- Safety shield in a surge cartridge: when a solder joint melts at 138 °C, it must drive between the parting contacts, stay there, and change the status display.
- Datum: joint centre and the cartridge's middle plane. The fixed pad, 5 × 12 mm, is 4.7 mm from the plane and may stand 0.2 mm further out.
- The lifting contact is 14 mm wide, its underside at 4.9 mm. Its tip turns up at 45° from 2.5 mm behind the centre and holds the shield back until the trip.
- Two springs, 4 mm across, push with 5 N in all. They run in channels 4.8 mm wide, 21.2 mm above and below the centre, and 2.8 mm from the plane.
- The channels' bottom is 0.5 mm from the plane and their edges 5 mm, save two outer ones that the shield can't pass over: the lower channel's, at 7.9 mm, and the upper channel's ahead of the centre, at 7.5 mm. The cover's wall shuts them in: it is 8.1 mm from the plane at its foot, 25.6 mm below the centre, and leans in by 0.5° as it rises.
- Travel available: 9 mm.
- The display window spans 12.2 to 15 mm behind the centre and 1.7 to 4.7 mm from the plane. Under it is a gap, 24.9 to 26.2 mm above the centre.
- 200,000 a year.

Molten solder and a short arc touch this part, so it is moulded in PPS-GF40, which stays solid far above 138 °C. It is green, which makes it its own indicator.

- The shield is 0.8 mm thick and runs 0.4 mm above the pad, or 0.2 mm with a thick disc. Its wedge nose starts 3.2 mm behind the joint's centre, under the turned-up tip.
- After 9 mm the nose is 3.3 mm past the pad's far edge, and the plate covers the whole pad.
- The plate spans both spring channels. A lug in each, 4.4 mm wide and 10 mm long, takes the spring and guides the slide with 0.2 mm on each side. Two lugs far apart resist tilting.
- The lugs are hollowed to 1 mm walls so that they don't sink.
- A flag 6 mm long covers the 2.8 mm window when set and has left it completely after the trip.

The model, in CadQuery:

```python
"""Left slider, lying flat.

The origin is the joint's centre, on the cartridge's middle plane.
x runs forward along the travel, z out from the plane; the cartridge's top is toward -y.
"""

from math import radians, tan
import cadquery as cq

DRAFT, PLAY = 0.5, 0.2
SIDES = (-1, 1)
COVER_HALF = 8.9
COVER_SIDE = 0.8
CEILING = 51.8
FRAME_TOP = 50.5
DIVIDER = 1
VARISTOR_T = 3.3
MIDDLE = 25.6
ELECTRODE_T = 0.3
PAD = (5, 12)
PAD_H = 0.3
SOLDER_T = 0.2
VARISTOR_X = DIVIDER / 2 + ELECTRODE_T
PLATE_X = VARISTOR_X + VARISTOR_T
PAD_X = PLATE_X + ELECTRODE_T + PAD_H
LEAF_T = 0.3
LEAF_W = 14
LEAF_RAMP = 45
BLADE_Y = 18.9
SHROUD = (6.8, 3.8)
STEP_Y = BLADE_Y - SHROUD[1] / 2 - 1.4
CHANNEL, CHANNEL_W = 21.2, 4.8
SLIDER_X, SLIDER_T, SLIDER_BACK, LUG, TRIP = PAD_X + 0.4, 0.8, -16, 10, 9  # the shield clears the pad of the thickest disc
LUG_BACK = STEP_Y - TRIP - LUG


def about(middle, size):
    return middle - size / 2, middle + size / 2


def rib(xs, ys, z0, z1, draft=DRAFT):
    """An upright block that narrows from z0 to z1."""
    way = 1 if z1 > z0 else -1
    return (
        cq.Workplane(cq.Plane((0, 0, z0), (1, 0, 0), (0, 0, way)))
        .center(sum(xs) / 2, way * sum(ys) / 2)
        .rect(abs(xs[1] - xs[0]), abs(ys[1] - ys[0]))
        .extrude(abs(z1 - z0), taper=draft)
    )


def cover_inside(z):
    return COVER_HALF - COVER_SIDE - z * tan(radians(DRAFT))


side = -1

# A shield whose nose bears under the tip of the soldered leaf, two spring lugs and the flag
land, face, edge, ramp = SLIDER_X + 0.45, SLIDER_X + SLIDER_T, CHANNEL + CHANNEL_W / 2 - PLAY, radians(LEAF_RAMP)
nose = -PAD[0] / 2 - LEAF_T / 2 * tan(ramp / 2) - (land - PAD_X - SOLDER_T) / tan(ramp)
flag, flag_y = (SLIDER_BACK, SLIDER_BACK + 6), (FRAME_TOP + PLAY - MIDDLE, CEILING - 0.25 - MIDDLE)
wedge = [(SLIDER_BACK, SLIDER_X), (nose - 0.5, SLIDER_X), (nose, SLIDER_X + 0.15), (nose, land), (nose - 0.5, face), (SLIDER_BACK, face)]
slider = cq.Workplane("XZ").polyline(wedge).close().extrude(LEAF_W / 2 + 1, both=True)
for way in SIDES:
    y = way * CHANNEL
    lug, top = ((LUG_BACK, LUG_BACK + LUG), about(y, CHANNEL_W - 2 * PLAY)), cover_inside(MIDDLE + way * side * edge) - PLAY
    slider = (
        slider
        .union(rib((SLIDER_BACK, nose), (way * (LEAF_W / 2 + 1), way * edge), SLIDER_X, face, draft=0))
        .union(rib(*lug, SLIDER_X, DIVIDER / 2 + 0.3))
        .union(rib(*lug, SLIDER_X, top, draft=0))
        .cut(rib((LUG_BACK + 1, LUG_BACK + LUG - 1), about(y, 2.4), top, DIVIDER / 2 + 1.3))
    )
slider = (
    slider
    .union(rib(flag, (side * edge, side * flag_y[1]), SLIDER_X, face, draft=0))
    .union(rib(flag, [side * y for y in flag_y], SLIDER_X, DIVIDER / 2 + 0.3))
)

result = slider
```
